One leg of a drone's landing gear joins a skid to the battery bay and springs a little at touchdown; 200 of this hand are needed a year, and 200 mirrored. From the aircraft's centre and the floor, the bay offers a seat in the plane x = 50, between y 10 and 64 and z 80 and 115: the edges of two frames and a shelf, two bosses with M3 threads at y 20 and 54, z 108, and above them a second shelf, out to x = 54, that stops the leg's pad at z = 115; the skid is a 15 mm tube at x = 146, z = 19, ending at y = 155, over a rubber buffer 16 mm across and 10 mm high at y = 135. A cross tie ends at x = 133 between z 19 and 27, with threads in its underside at (127, 73) and (124, 82), and pulls inward with 360 N when the hardest landing pushes the buffer up with 320 N.

The push at the foot and the pull of the tie nearly cancel if the leg follows the line between them, so it is an arch. Halfway up, 320 × 45 − 360 × 47 leaves about 2.5 N·m across its thin direction, or 8 MPa.

The foot, 49 mm further aft, also twists it there by about 16 N·m, or 21 MPa in a closed section 55 × 7 mm with 1.2 mm walls. With the bending and the thrust, that equals about 40 MPa of tension; sintered PA12 breaks at about 48, so it bears the hardest landing with little to spare. Toward the bay the twist grows, and the leg thickens to 13 mm with 4.5 mm walls, where it meets a 4 mm pad with two screw holes.

The sleeve for the skid is 20 mm across and 86 mm long, with 0.2 mm all round for epoxy and a lip that stops the tube. A 3 mm ledge carries the tie and takes its screws from below.

Sintered PA12 makes the closed arch in one piece, and the powder leaves through the pad. The leg is built lying on its chord, so the arch runs along the layers.

The model, in CadQuery:

```python
"""Leg."""

import math
import cadquery as cq

SKIN = 1.2
BOND = 0.2  # epoxy line
LOOSE_M3 = 3.8
SKID_X, SKID_Z, SKID_END = 146, 19, 157
SLEEVE_D = 20
SLEEVE_L = 86
SLEEVE_LIP = 2
TUBE_D = 15
LEG_SLOPE, ARCH_HEEL_Z = 40, 31  # the arch is solid below its heel
LEG_PAD_X, LEG_PAD_T, LEG_PAD_Y, LEG_PAD_Z = 50, 4, (10, 64), (80, 115)
ARCH_ROWS = [  # a point on the inner edge, one on the outer edge, the leg's slope there in degrees, its thickness and its wall
    ((SKID_X, 74, SKID_Z + 2), (SKID_X - 1, 153, SKID_Z - 2), 58, 7, SKIN), ((138, 81, 38), (132, 144, 27), 53, 7, SKIN),
    ((123, 80, 59), (117, 130, 47), 44, 7, SKIN), ((103, 59, 76), (99, 113, 64), 33, 7, SKIN), ((81, 31, 87), (79, 93, 76), 22, 7, 1.5),
    ((62, 18, 91), (62, 74, 84), 12, 8.5, 2.5), ((LEG_PAD_X + 2, 13, 91), (LEG_PAD_X + 2, 62, 87), 0, 13, 4.5)]
TIE_Z, TIE_T = 22, 5
TIE_END = 133
TIE_LAP = 16
TIE_SEAT = 19
TIE_LEDGE_T = 3
TIE_SCREWS = [(127, 73), (124, 82)]
TIE_OUTER, TIE_INNER = [(SKID_X, 96), (100, 81), (55, 62), (0, 52)], [(SKID_X, 74), (100, 51), (55, 32), (0, 24)]
LEG_SCREWS_Y = (20, 54)
LEG_SCREW_Z = 108
FOOT_Y = 135
FOOT_H = 10
FOOT_SEAT = (17, 5)
ROOM = 400  # wider than the whole leg


def across_x(x):
    """Workplane at x: its own x is y, its own y is z."""
    return cq.Workplane("YZ", origin=(x, 0, 0))


def across_y(y):
    """Workplane at y: its own x is x, its own y is z, and it faces the nose."""
    return cq.Workplane("XZ", origin=(0, y, 0))


def span(a0, a1, b0, b1):
    """Corners of the rectangle from a0 to a1 and from b0 to b1."""
    return [(a0, b0), (a1, b0), (a1, b1), (a0, b1)]


def polar(radius, angle):
    return radius * math.cos(math.radians(angle)), radius * math.sin(math.radians(angle))


def level(z):
    return cq.Workplane("XY", origin=(0, 0, z))


STARBOARD = (-1, 0, 0)


def arch_section(row, hollow=False):
    """A rounded section of a leg, square to its curve, or of its hollow."""
    inner, outer, slope, thickness, wall = row
    chord, (inward, upward), inset = cq.Vector(outer) - cq.Vector(inner), polar(1, slope), wall * hollow
    normal = chord.cross(cq.Vector(upward, 0, inward)).normalized()
    plane = cq.Plane(origin=cq.Vector(inner) + chord * 0.5, xDir=chord, normal=normal)
    section = cq.Workplane("XY").rect(chord.Length - 2 * inset, thickness - 2 * inset).val()
    return section.fillet2D(thickness / 2 - 0.5 - inset, section.Vertices()).moved(plane.location)


def tie_plan(z):
    """The tie from skid to skid, seen from above."""
    outer, inner = [[*half, *[(-x, y) for x, y in half[-2::-1]]] for half in (TIE_OUTER, TIE_INNER)]
    return level(z).spline(outer).lineTo(*inner[-1]).spline(inner[-2::-1], includeCurrent=True).close()


def make_leg():
    """Rear port or front starboard leg: a hollow arch, which flares into its pad on the bay, and a sleeve on the skid. Its own x is its chord."""
    skid, foot = (SKID_X, SKID_Z), (SKID_X, FOOT_Y)
    hollow = cq.Workplane(obj=cq.Solid.makeLoft([arch_section(row, hollow=True) for row in ARCH_ROWS]))
    hollow = hollow.intersect(level(ARCH_HEEL_Z).rect(ROOM, ROOM).extrude(ROOM))

    sleeve = across_y(SKID_END).moveTo(*skid).circle(SLEEVE_D / 2).extrude(SLEEVE_L).edges("%CIRCLE").chamfer(1)
    # the stub that the tie butts on, and the ledge under it
    stub = (
        tie_plan(TIE_Z + TIE_T)
        .extrude(-(TIE_Z + TIE_T - TIE_SEAT + TIE_LEDGE_T))
        .intersect(across_x(TIE_END - TIE_LAP).rect(ROOM, ROOM).extrude(ROOM))
        .cut(across_x(TIE_END + BOND).polyline(span(0, SKID_END, TIE_SEAT, TIE_Z + TIE_T)).close().extrude(-SKID_X))
        .cut(level(TIE_SEAT).pushPoints(TIE_SCREWS).circle(LOOSE_M3 / 2).extrude(-TIE_LEDGE_T))
    )
    arch = cq.Solid.makeLoft([arch_section(row) for row in ARCH_ROWS])
    pad = across_x(LEG_PAD_X).polyline(span(*LEG_PAD_Y, *LEG_PAD_Z)).close().extrude(LEG_PAD_T).edges("|X").fillet(2)
    leg = sleeve.union(stub).union(arch).union(pad)

    # the hollow opens through the pad, which lets the powder out
    opening = cq.Solid.extrudeLinear(arch_section(ARCH_ROWS[-1], hollow=True), [], cq.Vector(STARBOARD) * LEG_PAD_T)
    leg = leg.cut(hollow).cut(opening)
    leg = leg.cut(
        across_x(LEG_PAD_X).pushPoints([(y, LEG_SCREW_Z) for y in LEG_SCREWS_Y]).circle(LOOSE_M3 / 2).extrude(LEG_PAD_T)
    )

    leg = leg.union(level(FOOT_H).moveTo(*foot).circle(FOOT_SEAT[0] / 2).extrude(FOOT_SEAT[1]))
    leg = leg.cut(level(FOOT_H).moveTo(*foot).circle(FOOT_SEAT[0] / 2).extrude(-FOOT_H))
    # the skid tube stops on a lip at the sleeve's outer end
    leg = leg.cut(across_y(SKID_END - SLEEVE_LIP).moveTo(*skid).circle(TUBE_D / 2 + BOND).extrude(SLEEVE_L))
    leg = leg.cut(across_y(SKID_END).moveTo(*skid).circle(TUBE_D / 2 - SLEEVE_LIP).extrude(SLEEVE_LIP))
    return leg.rotate((0, 0, 0), (0, 1, 0), -LEG_SLOPE)


result = make_leg()
```
